- Insulates the live contacts of a 16 A, 250 V switch from the earthed metal round them, and spaces that metal apart.
- Datum: spindle axis, z 0 on the front plate's rear face. Both plates are 22 mm wide and 1.2 mm thick.
- In front: a 0.6 mm spring lever lies between block and plate. Both have Ø2.2 locating holes at (34, ±3.6).
- Behind: a steel frame, front face at z −16.
- An M3 screw at (37.5, 0) clamps the whole stack.
- Two brass terminals, 0.8 mm thick, leave toward +x at y ±7.5. Their shanks are 8 mm high, centred on z −8. Their feet stand at z −14.
- A moving contact arm, 13 mm wide, enters from the spindle's side. A Ø19 capsule sits on the axis.
- Contacts run hot and arc a little.
- 50,000 needed each year.

The stack stays clamped for years next to warm contacts, so the material must neither soften nor creep much. Moulded phenolic does that and insulates.

The block fills the 15.4 mm between lever and frame and starts at x 12, clear of the capsule. It is a tray, open in front and toward the spindle, so the contact arm can reach in. The side walls are 2 mm, which leaves 18 mm between them for the 13 mm arm. A 2 mm floor separates the terminals' feet from the frame.

The end wall is 3 mm thick, to hold the terminals against push-on forces. Two slots, 1.0 × 8.2 mm, let their shanks through; a slide forms them. A narrow nose beyond the wall carries the clamp screw in a 3.5 mm hole, between the two tabs.

Two Ø2 pegs locate lever and plate before the screw is tightened. They end 0.2 mm below the plate's front.

CAD program (FreeCAD, mm):

```python
"""Block."""

import math

import FreeCAD as App
import Part
from FreeCAD import Vector

WALL = 2
DRAFT = 1
CORE_DRAFT = 0.6
PLATE_T = 1.2
PLATE_W = 22
FRAME_Z = -16
CLAMP_X, PEGS, PEG_D = 37.5, [(34, -3.6), (34, 3.6)], 2
LEVER_T = 0.6
TAB_T = 0.8
TAB_Y = 7.5
TAB_Z = -8
SHANK_W = 8
BLOCK_X0, BLOCK_X1, END_WALL, FLOOR_Z = 12, 35.5, 3, -14

side = PLATE_W / 2


def outline(corners, z, inset):
    """Counterclockwise wire of square corners (x, y, radius), moved inwards by inset."""
    points = [Vector(x, y, z) for x, y, r in corners]
    arcs = []
    for i, p in enumerate(points):
        u = (p - points[i - 1]).normalize()
        v = (points[(i + 1) % len(points)] - p).normalize()
        turn = u.cross(v).z  # 1 at an outer corner, -1 at an inner one
        p = p + (v - u) * (inset * turn)
        r = corners[i][2]
        if r:
            r -= inset * turn
        middle = p + (v - u) * (r * (1 - math.sqrt(0.5)))
        arcs.append((p - u * r, middle, p + v * r, r))

    edges = []
    for i, (start, middle, end, r) in enumerate(arcs):
        edges.append(Part.LineSegment(arcs[i - 1][2], start).toShape())
        if r:
            edges.append(Part.Arc(start, middle, end).toShape())
    return Part.Wire(edges)


def drafted(corners, z):
    """Solid from the underside of the lever down to z, narrowing by DRAFT."""
    inset = (-LEVER_T - z) * math.tan(math.radians(DRAFT))
    return Part.makeLoft(
        [outline(corners, -LEVER_T, 0), outline(corners, z, inset)], True, True
    )


# Drafted body with the clamp lug on its end
block = drafted(
    [
        (BLOCK_X0, -side, 0),
        (BLOCK_X1, -side, 1),
        (BLOCK_X1, -3.6, 0.8),
        (CLAMP_X + 3.6, -3.6, 3.2),
        (CLAMP_X + 3.6, 3.6, 3.2),
        (BLOCK_X1, 3.6, 0.8),
        (BLOCK_X1, side, 1),
        (BLOCK_X0, side, 0),
    ],
    FRAME_Z,
)

# Pocket, open at the top and at the low x end
pocket_x, pocket_y = BLOCK_X1 - END_WALL, side - WALL
pocket = drafted(
    [
        (0, -pocket_y, 0),
        (pocket_x, -pocket_y, 0.6),
        (pocket_x, pocket_y, 0.6),
        (0, pocket_y, 0),
    ],
    FLOOR_Z,
)

pegs = [
    Part.makeCylinder(PEG_D / 2, PLATE_T - 0.2 + LEVER_T, Vector(x, y, -LEVER_T))
    for x, y in PEGS
]

# Cored clamp hole
clamp_depth = -LEVER_T - FRAME_Z
clamp_hole = Part.makeCone(
    3.5 / 2,
    3.5 / 2 - clamp_depth * math.tan(math.radians(CORE_DRAFT)),
    clamp_depth,
    Vector(CLAMP_X, 0, -LEVER_T),
    Vector(0, 0, -1),
)

# Tab slots through the end wall
slot_l, slot_w, slot_h = END_WALL + 1, TAB_T + 0.2, SHANK_W + 0.2
tab_slots = [
    Part.makeBox(
        slot_l,
        slot_w,
        slot_h,
        Vector(
            BLOCK_X1 - END_WALL / 2 - slot_l / 2, y - slot_w / 2, TAB_Z - slot_h / 2
        ),
    )
    for y in (-TAB_Y, TAB_Y)
]

result = block.cut(pocket).multiFuse(pegs).cut([clamp_hole] + tab_slots)
result = result.removeSplitter()
Part.show(result)
```
